- Purpose: give a floating ball bearing a lasting seat in an aluminium motor housing.
- Bearing: 62 outside, 16 wide. Its outer ring must slide axially under a wave spring, which takes 3 mm behind it.
- Housing: bore 68 H7, 16 deep to a shoulder.
- Brake: sits on the housing's face round that bore and needs centring on the same axis. It offers a recess 68.2 across and 4.5 deep.
- Load: 760 N radial, shaft up to 3000 rpm.
- The housing warms by 60 K.
- 6,000 a year.

A bearing that slides in bare aluminium wears its seat, and the seat also opens as it warms. A turned C45 steel ring stops the wear and opens far less.

It is 68.1 mm outside, 0.07 to 0.13 tight in the housing. Warming by 60 K costs 68 x 11e-6 x 60 = 0.045 mm, so even the loosest pair still grips. The wall is 3 mm.

The length is 19 mm: 16 for the bearing and 3 for the spring. As the housing bore is 16 deep, the ring stands 3 mm out, and that end centres the brake in its recess without an extra part.

Pressing in squeezes the ring unevenly. The bore is therefore left small and finished in the housing, to 62.01 H6. That is a close sliding fit for the bearing. Chamfers of 0.5 mm lead it into both neighbours.

The model, in FreeCAD:

```python
"""Bearing sleeve. Steel seat of the floating bearing; its end stands out of the housing as the brake's pilot. The bore is drawn as finished after pressing in."""

import FreeCAD as App
import Part
from FreeCAD import Vector

REAR_BEARING = (30, 62, 16, 9.5, 9)
SLEEVE_D = 68
SLEEVE_GRIP = 0.1
SLEEVE_PLAY = 0.01
SLEEVE_L = 19


def ring_section(bore, outside, start, end, edge):
    """The half section of a plain ring, with its four edges chamfered."""
    r_in, r_out = bore / 2, outside / 2
    points = [
        (r_in + edge, start),
        (r_out - edge, start),
        (r_out, start + edge),
        (r_out, end - edge),
        (r_out - edge, end),
        (r_in + edge, end),
        (r_in, end - edge),
        (r_in, start + edge),
        (r_in + edge, start),
    ]
    return Part.Face(Part.makePolygon([Vector(x, 0, z) for x, z in points]))


section = ring_section(REAR_BEARING[1] + SLEEVE_PLAY, SLEEVE_D + SLEEVE_GRIP, 0, SLEEVE_L, 0.5)
sleeve = section.revolve(Vector(0, 0, 0), Vector(0, 0, 1), 360)

result = sleeve
Part.show(result)
```
